We need 1,000 upright track bodies a year, two for each linear motor, to carry a row of magnets and close their flux. Measured from the base's seat and from the face of its locating step, against which the body bears, 14 M8 screws enter from above at 67.5 mm pitch, 9.55 mm outside the step, and 42 magnets of 40 × 20 × 8 mm stand on the step side at 22.5 mm pitch, centred 38 mm up, tilted 5.6° and with their faces 7.35 mm proud. A 0.2 mm steel cover is glued over them, its face 7.6 mm proud. The coil pulls the body sideways with up to 3,950 N at magnet height over about 380 mm of length, its plate passes 67 mm above the seat, bodies follow each other every 945 mm, and shipping spacers need four M8 threads on top, midway between the three outer screws at each end.

The body must conduct flux and hold still, so it is mild steel: bright flat bar, milled, ground on magnet face and seat, and nickel plated. At 19.1 mm thick the screws run down its middle. The pull bends it at the seat with 3,950 × 0.038 = 150 Nm. Less the screw holes, about 330 mm of length resists, and the stress is 150,000 / (330 × 19.1² / 6) = 7.5 MPa.

It is 63 mm high, which leaves 4 mm under the passing plate. The screw heads sink into pockets 14 mm wide and 15 mm deep, open to the outer face so that a cutter and chips get out.

Seats 0.65 mm deep and 20.2 mm wide hold each magnet to 0.1 mm in pitch. They are 43.4 mm long, so the magnet's square corners clear the seat's 2.2 mm radius. The ends slant with the magnets, and the length of 944.8 mm leaves 0.2 mm at each joint.

The model, in build123d:

```python
"""Yoke. Origin: on the magnet face, at the magnets' middle. The steel lies toward -y."""

import math
from build123d import *

PITCH = {3: 0.5, 4: 0.7, 5: 0.8, 8: 1.25, 10: 1.5}
TAP_DRILL = {3: 2.5, 4: 3.3, 5: 4.2, 8: 6.8, 10: 8.5}
CLEARANCE = {3: 3.4, 4: 4.5, 5: 5.5, 8: 9}
DRILL_POINT = 140
TAP_LEAD, DRILL_AHEAD = 3, 3  # pitches: a blind hole is tapped so far past its full thread, and drilled so far past the tap
MOUTH = 0.4  # countersink of each tapped hole
POLE_PITCH = 22.5
POLES = 42
TRACK_L = POLES * POLE_PITCH
YOKE_L = TRACK_L - 0.2  # tracks butt end to end without losing the pitch
YOKE_T = 19.1
YOKE_H = 63
YOKE_CHAMFER = 1
SKEW = 5.6  # of the ends; the magnets follow it against cogging
POCKETS = 14
POCKET_PITCH = 3 * POLE_PITCH
POCKET_W = 14  # takes the head of an ISO 4762 M8 screw
POCKET_DEPTH = 15
TRACK_SCREW = 8
POCKET_XS = [(k - (POCKETS - 1) / 2) * POCKET_PITCH for k in range(POCKETS)]
SPACER_XS = [(POCKET_XS[k] + POCKET_XS[k + 1]) / 2 for k in (0, 1, -3, -2)]  # threads for the shipping spacers
SPACER_HOLE = (8, 10)  # thread, and the depth to which it is full
AXIS_Z = 38  # middle of magnets and core above the seat
MAGNET_T = 8
COVER_T = 0.2
COVER_DEPTH = 7.6
COVER_BOND = 0.05  # glue line under the cover
MAGNET_FACE = COVER_DEPTH - COVER_T - COVER_BOND
SEAT_W, SEAT_H, SEAT_R = 20.2, 43.4, 2.2  # a shallow seat holds each magnet to 0.1 in pitch; its round corners set the height
SEAT_DEPTH = MAGNET_T - MAGNET_FACE
TAN_SKEW = math.tan(math.radians(SKEW))


def slanted_outline(length, low, high):
    """Side view of a track piece, with heights counted from the magnets' middle."""
    return [(side * length / 2 - z * TAN_SKEW, z) for side, z in ((-1, low), (1, low), (1, high), (-1, high))]


def tapped(size, full):
    """A blind thread that is full to the depth given: its size, the depth of the tap's tip, and the drilled depth."""
    return size, full + TAP_LEAD * PITCH[size], full + (TAP_LEAD + DRILL_AHEAD) * PITCH[size]


def blind_hole(size, depth, drilled, drill=None):
    """The room of a countersunk blind thread, from z = 0 down."""
    r, core = size / 2, (drill or TAP_DRILL[size]) / 2
    point = core / math.tan(math.radians(DRILL_POINT / 2))
    with BuildPart(mode=Mode.PRIVATE) as hole:
        with BuildSketch(Plane.XZ) as profile:
            Polygon((0, 0), (0, -drilled - point), (core, -drilled), (core, -depth), (r, -depth), (r, -MOUTH), (r + MOUTH, 0), align=None)
        revolve(profile.sketch, Axis.Z)
    return hole.part


top, seat = YOKE_H - AXIS_Z, -AXIS_Z
spacer_hole = blind_hole(*tapped(*SPACER_HOLE))
with BuildPart() as yoke:
    with BuildSketch(Plane.XZ):
        Polygon(*slanted_outline(YOKE_L, seat, top), align=None)
    extrude(amount=YOKE_T)
    chamfer(yoke.edges().filter_by(Axis.X), YOKE_CHAMFER)
    with BuildSketch(Plane.XY.offset(top)):  # pockets for the screw heads, open to the outside
        with Locations(*[(x, -YOKE_T) for x in POCKET_XS]):
            SlotCenterToCenter(YOKE_T, POCKET_W, rotation=90)
    extrude(amount=-POCKET_DEPTH, mode=Mode.SUBTRACT)
    with Locations(*[(x, -YOKE_T / 2, top) for x in POCKET_XS]):
        Hole(CLEARANCE[TRACK_SCREW] / 2)
    with Locations(*[(x, -YOKE_T / 2, top) for x in SPACER_XS]):
        add(spacer_hole, mode=Mode.SUBTRACT)
    with BuildSketch(Plane.XZ):  # the magnets' seats
        with GridLocations(POLE_PITCH, 0, POLES, 1):
            RectangleRounded(SEAT_W, SEAT_H, SEAT_R, rotation=SKEW)
    extrude(amount=SEAT_DEPTH, mode=Mode.SUBTRACT)

result = yoke.part
```
